This shell closes the front of a robot's base, above a bumper that moves. Two portal uprights already stand when it is fitted. Yearly need: 2,000.

Heights z from the floor; x, y from the base's centre, front is −y:
- Outer plan 474 × 496 mm at z 131, 460 × 482 at z 231. Front and rear are bowed and the corners round, with radii of 640 and 75 mm at z 131.
- Bumper top: z 131, shifts 4 mm.
- Rear shell: meets it at y 20 at z 132, on a face leaning 3 degrees forward as it rises.
- Deck: top at z 189, M3 threads at (±196, −155), (±206, −96), 10 mm drains round the uprights' feet.
- Upright feet: x ±127 to ±224, y −60 to 48.
- Silver side covers, 2.5 mm thick, lie flush: edge from (y −51, z 218) to (y −2, z 144), then rearward.
- Laser scanner: free view up to z 154, ahead of y −157.
- Camera window: 70 × 20 mm at z 217.
- Lid: rests on top, its wall's inside 23 mm inside the 494 × 516 base outline at z 231, 25.7 mm at z 236. Spills must stay out.

Because the uprights are in the way, the shell must slide on from the front. It therefore ends at y 20 and is open behind. Its end face leans 3 degrees, so the mould's halves can shut there without rubbing.

I mould it in ABS with a 3 mm wall. The sides lean inward by 7 mm over their height, which is ample draft. The lower edge starts 1 mm above the bumper, so the bumper moves freely. In front, the wall is cut away up to z 154 for the scanner.

The side covers lie in recesses 2.6 mm deep, and the wall steps inward behind them to stay 3 mm thick.

A flange along the top carries the lid. On it stands a 5 mm upstand, which turns spills outward; it is 5 mm inside the lid's wall at its foot and 2.5 mm at its top. It stops short of the uprights, so a spill can run in beside them; it falls on the deck and leaves by the drains there. Spills must stay out, so the part misses that need here: soft closed-cell foam must seal the lid against each upright and against the shell next to it. Four wells run from the flange to the deck, so the M3 screws are reached from above and hidden by the lid.

The part in FreeCAD (millimetres):

```python
"""Upper shell."""

import math
import FreeCAD as App
import Part
from FreeCAD import Vector

BASE_W, BASE_D, BASE_BOW_R, BASE_CORNER_R = 494, 516, 650, 85
BASE_WALL = 3
SLOT_Z = 131
SLOT_TOP = 154
RIM_Z = 231
SEAM_INSET, RIM_INSET = 10, 17
SHELL_SLOPE = (RIM_INSET - SEAM_INSET) / (RIM_Z - SLOT_Z)
SHELL_OPENING = 32
SLOT_END_Y = -157
SHELL_SPLIT_Y, SPLIT_LEAN = 20, 3  # the shell parts into a front and a rear moulding
BUMPER_GAP = 1
WINDOW_W = 70
WINDOW_H = 20
WINDOW_Z = 217
BAND_Z, BAND_KNEE_Z, BAND_TOE_Y = 144, 218, -2  # the silver band that runs rearward from each upright
DAM_INSET, DAM_T, DAM_H = 28, 3.6, 5  # upstand under the lid's rim, which turns spills outward
WELL_D, WELL_WALL, WELL_HOLE = 10, 2.2, 3.8  # screw wells in the mouldings, for M3 with room for shrinkage
SHELL_WELLS = [(s * x, -y) for s in (-1, 1) for x, y in ((196, 155), (206, 96))]
DRAFT, SEAM = 1, 0.2  # usual draft in degrees; half the gap between covers
SHELL_COVE_R = 1
FRAME_Z, FRAME_LEAN = 240, 7
COVER_WALL = 2.5
UPRIGHT_D = 96
FOOT_W = 108
DECK_Z = 186
DECK_T = 3
DECK_TOP = DECK_Z + DECK_T
SHELL_Z, BOW_Y = SLOT_Z + BUMPER_GAP, BASE_BOW_R - BASE_D / 2  # BOW_Y: the centre of the front's bow
LEAN = math.tan(math.radians(FRAME_LEAN))


def outline(corners):
    """A closed outline through corners (y, z) or (y, z, radius)."""
    points = [Vector(0, c[0], c[1]) for c in corners]
    rounds = []
    for i, corner in enumerate(corners):
        point = points[i]
        if len(corner) == 2:
            rounds.append((point, None, point))
            continue
        radius = corner[2]
        a = (points[i - 1] - point).normalize()
        b = (points[(i + 1) % len(points)] - point).normalize()
        half = a.getAngle(b) / 2
        reach = radius / math.tan(half)
        middle = point + (a + b).normalize() * (radius / math.sin(half) - radius)
        rounds.append((point + a * reach, middle, point + b * reach))
    edges = []
    for (start, middle, end), following in zip(rounds, rounds[1:] + rounds[:1]):
        if middle is not None:
            edges.append(Part.Arc(start, middle, end).toShape())
        edges.append(Part.LineSegment(end, following[0]).toShape())
    return Part.Face(Part.Wire(edges))


def shifted(corners, distance):
    """An open run of corners, moved square to its left."""
    ways = [Vector(b[0] - a[0], b[1] - a[1], 0).normalize() for a, b in zip(corners, corners[1:])]
    moved = []
    for corner, a, b in zip(corners, ways[:1] + ways, ways + ways[-1:]):
        mitre = (a + b) * (distance / (1 + a.dot(b)))
        moved.append((corner[0] - mitre.y, corner[1] + mitre.x, *corner[2:]))
    return moved


def prism(corners, reach):
    """An outline drawn out along x, as far to either side."""
    face = outline(corners)
    face.translate(Vector(-reach, 0, 0))
    return face.extrude(Vector(2 * reach, 0, 0))


def slot(a, b, d, along):
    """A round-ended bar, d across, between two centres."""
    way = (b - a).normalize() * (d / 2)
    side = way.cross(Vector(along).normalize())
    wire = Part.Wire([
        Part.LineSegment(a + side, b + side).toShape(),
        Part.Arc(b + side, b + way, b - side).toShape(),
        Part.LineSegment(b - side, a - side).toShape(),
        Part.Arc(a - side, a - way, a + side).toShape(),
    ])
    return Part.Face(wire).extrude(along)


def peg(d, tip, root, draft):
    """A drafted boss or core pin along z, d across at its tip."""
    height = root - tip
    return Part.makeCone(d / 2, d / 2 + height * math.tan(math.radians(draft)), height, Vector(0, 0, tip))


def base_plan(inset, z):
    """Straight sides, bowed front and rear, round corners."""
    up = Vector(0, 0, 1)
    side = BASE_W / 2 - inset
    bow_r, corner_r = BASE_BOW_R - inset, BASE_CORNER_R - inset
    x = BASE_W / 2 - BASE_CORNER_R
    rise = math.sqrt((BASE_BOW_R - BASE_CORNER_R) ** 2 - x ** 2)
    y = rise - BOW_Y
    turn = math.degrees(math.atan2(rise, x))
    return Part.Wire([
        Part.LineSegment(Vector(side, -y, z), Vector(side, y, z)).toShape(),
        Part.makeCircle(corner_r, Vector(x, y, z), up, 0, turn),
        Part.makeCircle(bow_r, Vector(0, -BOW_Y, z), up, turn, 180 - turn),
        Part.makeCircle(corner_r, Vector(-x, y, z), up, 180 - turn, 180),
        Part.LineSegment(Vector(-side, y, z), Vector(-side, -y, z)).toShape(),
        Part.makeCircle(corner_r, Vector(-x, -y, z), up, 180, 180 + turn),
        Part.makeCircle(bow_r, Vector(0, BOW_Y, z), up, 180 + turn, 360 - turn),
        Part.makeCircle(corner_r, Vector(x, -y, z), up, 360 - turn, 360),
    ])


def plate(inset, low, high):
    """The base's plan, drawn straight up."""
    return Part.Face(base_plan(inset, low)).extrude(Vector(0, 0, high - low))


def tapered(inset, low, high, slope):
    """The base's plan, narrowing upward."""
    return Part.makeLoft([base_plan(inset, low), base_plan(inset + (high - low) * slope, high)], True, True)


def shell_body(depth, top):
    """The upper shell as a solid, or what lies depth under its skin."""
    return tapered(SEAM_INSET + depth, SLOT_Z, top, SHELL_SLOPE)


def frame_y(z, across=0):
    """Where the leaning frame's middle plane, or one beside it, passes a height."""
    return (z - FRAME_Z) * LEAN + across / math.cos(math.radians(FRAME_LEAN))


def band_zone(grow):
    """The place that the silver bands take on the shell, widening upward."""
    knee, top = frame_y(BAND_KNEE_Z, -UPRIGHT_D / 2), RIM_Z + 10
    edge = shifted([(knee - 1, top), (knee, BAND_KNEE_Z, 12), (BAND_TOE_Y, BAND_Z, 20), (BASE_D / 2, BAND_Z)], -grow)
    return prism([*edge, (BASE_D / 2, top)], BASE_W / 2)


def flange_opening(inset, wells, ear):
    """The opening inside a shell's top flange, which leaves an ear of that width round each screw well."""
    low = RIM_Z - BASE_WALL
    opening = plate(inset, low, RIM_Z)
    for x, y in wells:
        wall_x = x + math.copysign(4 * WELL_D, x)
        opening = opening.cut(slot(Vector(x, y, low), Vector(wall_x, y, low), ear, Vector(0, 0, BASE_WALL)))
    return opening


def lidar_slot():
    return prism([(-BASE_D, SLOT_Z - 5), (SLOT_END_Y + 3, SLOT_Z - 5), (SLOT_END_Y, SLOT_TOP, 5), (-BASE_D, SLOT_TOP)], BASE_W)


def rounded_top(body, top, radius):
    """A body with the edges of its top face rounded."""
    return body.makeFillet(radius, [e for e in body.Edges if e.CenterOfMass.z > top - 0.01])


def window_hole():
    start = BASE_D / 2 - RIM_INSET - 3 * BASE_WALL
    x = (WINDOW_W - WINDOW_H) / 2
    return slot(Vector(-x, -start, WINDOW_Z), Vector(x, -start, WINDOW_Z), WINDOW_H, Vector(0, start - BASE_D, 0))


def dam():
    slope = math.tan(math.radians(3 * DRAFT))
    low, high = RIM_Z - 1, RIM_Z + DAM_H
    wall = tapered(DAM_INSET, RIM_Z, high, slope).fuse(plate(DAM_INSET - BASE_WALL, low, RIM_Z)).removeSplitter()
    ledge = [f for f in wall.Faces if abs(f.CenterOfMass.z - RIM_Z) < 0.01][0]
    root = min(ledge.Wires, key=lambda w: w.BoundBox.XLength)
    wall = wall.makeFillet(BASE_WALL / 2, root.Edges)  # its root on the flange
    wall = wall.cut(plate(DAM_INSET + DAM_T, low, RIM_Z))
    wall = wall.cut(tapered(DAM_INSET + DAM_T, RIM_Z, high, -slope))
    y = (FOOT_W + 22) / 2
    top_y = y + (high - low) * slope
    wall = wall.cut(prism([(-y, low), (y, low), (top_y, high), (-top_y, high)], BASE_W / 2))
    return wall.removeSplitter()


BAND_SUNK = COVER_WALL + SEAM / 2


def shell_skin():
    skin = rounded_top(shell_body(0, RIM_Z), RIM_Z, 1.5)
    backing = band_zone(BASE_WALL).cut(shell_body(BAND_SUNK + BASE_WALL, RIM_Z + 20))
    ceiling = RIM_Z - BASE_WALL
    room = rounded_top(shell_body(BASE_WALL, ceiling), ceiling, SHELL_COVE_R)
    skin = skin.cut(room.cut(backing))
    return skin.cut(band_zone(2 * SEAM).cut(shell_body(BAND_SUNK, RIM_Z + 20)))  # the silver bands are let in


def front_zone():
    """The room ahead of the leaning seam and above the bumper."""
    lean = math.radians(SPLIT_LEAN)
    top = RIM_Z + 20
    y = SHELL_SPLIT_Y - SEAM / math.cos(lean)
    return prism([(-BASE_D, SHELL_Z), (y, SHELL_Z), (y - (top - SHELL_Z) * math.tan(lean), top), (-BASE_D, top)], BASE_W)


def shell_moulding(wells):
    shell = shell_skin()
    shell = shell.cut(flange_opening(SHELL_OPENING, wells, 2.2 * WELL_D))
    foot_x, foot_y = BASE_W / 2 - RIM_INSET - BAND_SUNK - BASE_WALL, (FOOT_W + 20) / 2
    shell = shell.cut(Part.makeBox(2 * foot_x, 2 * foot_y, BASE_WALL, Vector(-foot_x, -foot_y, RIM_Z - BASE_WALL)))  # the uprights' feet pass here
    shell = shell.fuse(dam()).common(front_zone()).removeSplitter()
    for x, y in wells:
        place = Vector(x, y, 0)
        shell = shell.fuse(peg(WELL_D + 2 * WELL_WALL, DECK_TOP, RIM_Z - 1, DRAFT).translated(place))
        shell = shell.cut(peg(WELL_D, DECK_TOP + BASE_WALL, RIM_Z, DRAFT).translated(place))
        shell = shell.cut(Part.makeCylinder(WELL_HOLE / 2, RIM_Z, place))
    return shell


shell = shell_moulding(SHELL_WELLS)
shell = shell.cut(lidar_slot()).cut(window_hole())

result = shell.removeSplitter()
Part.show(result)
```
